Two sensors in a floor robot need firm supports: a camera that reads markers through an opening in the chassis, and a distance sensor that looks forward. One design should serve both.

Heights are from the top of the chassis plate.
- Each sensor has a flat back with two M3 threads, 24 mm apart, at 71 mm.
- The camera weighs 70 g and its middle lies 22 mm in front of its back. The plate is open below it, so the support must stand behind.
- The distance sensor weighs 15 g. Here the support's base must lie beneath the sensor.
- The plate offers M4 threads or studs, 24 mm apart: 13 mm behind the camera's back, and 11 mm in front of the distance sensor's.

Driving brings 1.5 m/s² and small shocks. The camera must not droop noticeably. 6,000 pieces a year.

The two sensors want the base on opposite sides of the same upright. A plain angle does that: the camera screws to its back and the distance sensor to its front. The fixing holes lie 13 mm from the back face, which is 11 mm from the front face of a 2 mm sheet, so both sets of threads match.

I laser-cut it from DC01 steel, bend it once and zinc plate it. It is 40 mm wide and 78 mm high, with a foot reaching 21 mm from the back. Two 4.5 mm holes in the foot take the M4 fixings, and two 3.4 mm holes at 71 mm take the sensors' screws.

The camera's weight bends the upright with 0.7 N × 22 mm = 15 N mm. A 40 × 2 mm section turns by only about 0.0002 rad under that over 71 mm, so it needs no ribs or side flanges.

CAD program (build123d, mm):

```python
"""Sensor stand. Z = 0 is the floor, 15 below the top of the chassis plate, on which the foot lies; X = 0 is the upright's back."""

from build123d import *

def both_sides(*points):
    return [(x, side * y) for x, y in points for side in (1, -1)]


CLEAR = {3: 3.4, 4: 4.5, 5: 5.5}
FLOOR_GAP = 10
CHASSIS_T = 5
DECK = FLOOR_GAP + CHASSIS_T
SHEET, BEND_R = 2, 2  # thickness and inner bend radius
SENSOR_Z, SENSOR_SCREW_Y = 86, 12
STAND_W, STAND_TOP, STAND_FOOT, STAND_SCREWS = 40, 93, 21, both_sides((13, 12))


def outline(points, radius=0):
    """A polygon, with its corners rounded."""
    area = sum(a[0] * b[1] - a[1] * b[0] for a, b in zip(points, [*points[1:], points[0]]))
    with BuildSketch() as sketch:
        Polygon(*(points if area > 0 else points[::-1]), align=None)
        if radius:
            fillet(sketch.vertices(), radius)
    return sketch.sketch


def facing(origin, way):
    """A place whose Z points that way."""
    return Plane(origin, z_dir=way).location


def strip(points):
    """The section of sheet that is bent at right angles along a middle line."""
    line = [Vector(p) for p in points]
    normals = [Vector(0, 0, 1).cross((b - a).normalized()) for a, b in zip(line, line[1:])]
    mitres = [normals[0], *[a + b for a, b in zip(normals, normals[1:])], normals[-1]]
    left, right = ([p + m * side * SHEET / 2 for p, m in zip(line, mitres)] for side in (1, -1))
    with BuildSketch() as sketch:
        add(outline([(p.X, p.Y) for p in left + right[::-1]]))
        for k in range(1, len(line) - 1):
            inner, outer = (left[k], right[k]) if normals[k - 1].cross(normals[k]).Z > 0 else (right[k], left[k])
            fillet(sketch.vertices().sort_by_distance(inner)[0], BEND_R)
            fillet(sketch.vertices().sort_by_distance(outer)[0], BEND_R + SHEET)
    return sketch.sketch


def angle(top):
    """The middle line (x, z) of an angle bracket on the chassis."""
    return [(SHEET / 2, top), (SHEET / 2, DECK + SHEET / 2), (STAND_FOOT, DECK + SHEET / 2)]


with BuildPart() as stand:
    extrude(Plane.XZ * strip(angle(STAND_TOP)), amount=STAND_W / 2, both=True)
    with Locations(*STAND_SCREWS):
        Hole(CLEAR[4] / 2)
    with Locations(*[facing((0, s * SENSOR_SCREW_Y, SENSOR_Z), (1, 0, 0)) for s in (1, -1)]):
        Hole(CLEAR[3] / 2)

result = stand.part
```
